The base of the tilting cradle on a glass lifter. Everything on the cradle joins it. Datum: middle of the tilt axis, x sideways, y up.

- Bearing hub, 82.55 mm outside, through the datum. A 360 kg pane loads it 132 mm in front.
- Hinge knuckles of 34.9 mm diameter on the tilt axis, from x = ±66.7 to ±114.7.
- Mast uprights begin at x = ±116.2.
- Two upright ribs stand behind, near x = ±54.
- Pinion, 46.8 mm over its teeth, at y = -226.5. Its gearbox behind has eight M8 threads on a 95 mm circle and must come off forward-facing screws with the gear wheel in place.
- That wheel, 209 mm in radius, turns about the datum 9.5 mm in front of the plate.
- The plate's front lies 1.5 mm in front of the tilt axis. Valves on the suction pads turn with the wheel and, with a pad pressed in, pass 5 mm in front of the plate, over the gearbox's screws.
- End stops, 12.7 mm wide, lie against the uprights and meet the back at y = -94. Proximity switches read it at (80, 50) and (101, -50).
- 60 a year.

All the joints lie in one plane, so a laser-cut plate locates them in one cut. I use 9.53 mm S355.

The upper part is 225.4 mm wide, 3.5 mm clear of each upright. It keeps that width down to y = -112, so the end stops and both switches find metal. Below, it narrows to 124 mm, enough for the gearbox's screw circle.

Hub and knuckles sit in cut-outs with 0.15 mm a side, which set their places for welding. Between hub and knuckle slot only 25 mm remains each side, so bending is left to the ribs behind.

The pinion's hole is 52 mm, so the pinion draws out through it with its gearbox. Of the eight gearbox threads I use four, at the sides and lower corners. Their nearest heads clear the wheel's rim by 13 mm, and a key reaches them from the front. They are countersunk to leave the front flush.

The model, in build123d:

```python
"""Cradle plate. Its back lies on z = 0 and its front looks to +z; the tilt axis runs at z = 8.03."""

import math
from build123d import *

THICK_PLATE = 9.53
CLEAR = {4: 4.5, 5: 5.5, 6: 6.6, 8: 9, 10: 11}  # clearance holes, ISO 273
MAST_W = 315
UPRIGHT_W = 41.275
MAST_INNER = MAST_W / 2 - UPRIGHT_W
UPRIGHT_X = MAST_INNER + UPRIGHT_W / 2
HINGE_BLOCK_W = 38.1
HINGE_BLOCK_X = UPRIGHT_X - HINGE_BLOCK_W / 2
BUSH_FLANGE = 2.5
END_PLAY = 0.6
KNUCKLE_D, KNUCKLE_L = 34.925, 48
KNUCKLE_END = HINGE_BLOCK_X - BUSH_FLANGE - END_PLAY
GEARBOX_PCD = 95
HUB_D = 82.55
CRADLE_TOP, CRADLE_SHOULDER, CRADLE_WAIST, CRADLE_END_R = 68, -118, -150, 62
PINION_HOLE = 52
SINK_D = 18
MODULE = 3
WHEEL_TEETH = 138
PINION_TEETH = 13
GEAR_CENTRES = MODULE * (WHEEL_TEETH + PINION_TEETH) / 2


def polar(r, angle):
    return r * math.cos(math.radians(angle)), r * math.sin(math.radians(angle))


def outline(points, plane=Plane.XY):
    """A polygon on a plane; a third number rounds that corner."""
    with BuildSketch(plane) as sketch:
        Polygon(*[p[:2] for p in points], align=None)
        for p in points:
            if len(p) > 2:
                fillet(sketch.vertices().sort_by_distance((p[0], p[1], 0))[0], p[2])
    return sketch.sketch


SEAT_HOLES = [polar(GEARBOX_PCD / 2, a) for a in (0, -45, -135, 180)]

notch, side, half = KNUCKLE_END - KNUCKLE_L, KNUCKLE_END - 2, KNUCKLE_D / 2 + 0.15
right = [(CRADLE_END_R, -GEAR_CENTRES - CRADLE_END_R, CRADLE_END_R - 2), (CRADLE_END_R, CRADLE_WAIST, 20), (side, CRADLE_SHOULDER, 10), (side, -half), (notch, -half), (notch, half), (side, half), (side, CRADLE_TOP, 20)]
with BuildPart() as plate:
    with BuildSketch():
        add(outline(right + [(-p[0], *p[1:]) for p in right[::-1]]))
        Circle(HUB_D / 2 + 0.15, mode=Mode.SUBTRACT)
        with Locations((0, -GEAR_CENTRES)):
            Circle(PINION_HOLE / 2, mode=Mode.SUBTRACT)
    extrude(amount=THICK_PLATE)
    with Locations(*[(x, y - GEAR_CENTRES, THICK_PLATE) for x, y in SEAT_HOLES]):
        CounterSinkHole(CLEAR[8] / 2, SINK_D / 2, counter_sink_angle=90)

result = plate.part
```
